- Two of these hold a swinging wire handle on a drawer's front, one at each end of the wire.
- Datum: the handle's axis, projected onto the flat front.
- Wire: 3.5 mm in diameter, axis 2.2 mm off the front, straight for 13.25 mm and then bending away. It must turn freely by 90 degrees and fall back by its own weight.
- Flat front: 1 mm sheet in 304 stainless steel, which reaches 20 mm upward from the datum. Below, the hanging handle's bar begins at 19.25 mm.
- Depth: up to 8 mm off the front.
- Load: 50 N straight away from the front.
- 10,000 a year.
- Conditions: -80 °C with frost, washing, autoclave at 121 °C.

A strap with a hump holds the wire against the front and needs no separate pin. It is 0.8 mm 304 stainless steel, 30 mm long and 11 mm wide, which is less than the wire's straight part.

Inside, the hump has a radius of 2.0 mm, 0.25 mm more than the wire's, so the handle falls back by itself. Outside it stands 5 mm off the front. The flanks slope at 70 degrees, which leaves flats about 11 mm long for the welding electrodes.

One spot weld on each flat, 9 mm from the axis, shares the pull: 25 N each. On a lever of 5 mm, the strap sees about 25 x 5 / (11 x 0.8² / 6) = 107 MPa.

The 4 mm corners are kind to gloves. At 10,000 a year the lug is blanked from strip and formed on a multi-slide, with its bends across the grain.

The part in FreeCAD (millimetres):

```python
"""Lug. A strap on z = 0 whose hump, along x, takes one end of the handle."""

from math import cos, radians, sin

import FreeCAD as App
import Part
from FreeCAD import Vector

THICK = 0.8  # of the sheet
WIRE = 3.5
DENT_D, DENT_DEPTH = 3, 0.05  # what a welding electrode leaves; the blanks are plain
PIVOT_OUT = 2.2
LUG_L = 30
LUG_W = 11
LUG_R = 4
LUG_WELD = 9
EYE_R, LUG_SLOPE = WIRE / 2 + 0.25, 70
ROOT_R, CROWN_R = 1.5 * THICK, EYE_R + THICK / 2
FLANK = (PIVOT_OUT + EYE_R - (ROOT_R + CROWN_R) * (1 - cos(radians(LUG_SLOPE)))) / sin(radians(LUG_SLOPE))
LUG_FLAT = LUG_L / 2 - (ROOT_R + CROWN_R) * sin(radians(LUG_SLOPE)) - FLANK * cos(radians(LUG_SLOPE))


def dents(places):
    """The faces of the spot welds at these places."""
    return Part.makeCompound([Part.Face(Part.Wire(Part.makeCircle(DENT_D / 2, Vector(x, y, 0)))) for x, y in places])


def skin(side):
    """The edges of the strap's profile at this height above its middle line."""
    def root(sign, angle):
        a, r = radians(angle), ROOT_R - side
        return Vector(-LUG_W / 2, sign * (LUG_L / 2 - LUG_FLAT - r * sin(a)), THICK / 2 + ROOT_R - r * cos(a))

    def crown(angle):
        a, r = radians(angle), CROWN_R + side
        return Vector(-LUG_W / 2, r * sin(a), PIVOT_OUT + r * cos(a))

    edges = [Part.Arc(crown(-LUG_SLOPE), crown(0), crown(LUG_SLOPE)).toShape()]
    for sign in (-1, 1):
        end = Vector(-LUG_W / 2, sign * LUG_L / 2, THICK / 2 + side)
        flat = Part.makeLine(end, root(sign, 0))
        bend = Part.Arc(root(sign, 0), root(sign, LUG_SLOPE / 2), root(sign, LUG_SLOPE)).toShape()
        flank = Part.makeLine(root(sign, LUG_SLOPE), crown(sign * LUG_SLOPE))
        edges += [flat, bend, flank]
    return edges


edges = skin(THICK / 2) + skin(-THICK / 2)
for y in (-LUG_L / 2, LUG_L / 2):
    edges.append(Part.makeLine(Vector(-LUG_W / 2, y, 0), Vector(-LUG_W / 2, y, THICK)))
profile = Part.Wire(Part.sortEdges(edges)[0])
lug = Part.Face(profile).extrude(Vector(LUG_W, 0, 0))

ends = [
    e for e in lug.Edges
    if abs(e.CenterOfMass.x) > LUG_W / 2 - 0.001 and abs(e.CenterOfMass.y) > LUG_L / 2 - 0.001
]
lug = lug.makeFillet(LUG_R, ends)

spots = dents([(0, -LUG_WELD), (0, LUG_WELD)]).translated(Vector(0, 0, THICK))
lug = lug.cut(spots.extrude(Vector(0, 0, -DENT_DEPTH)))

result = lug
Part.show(result)
```
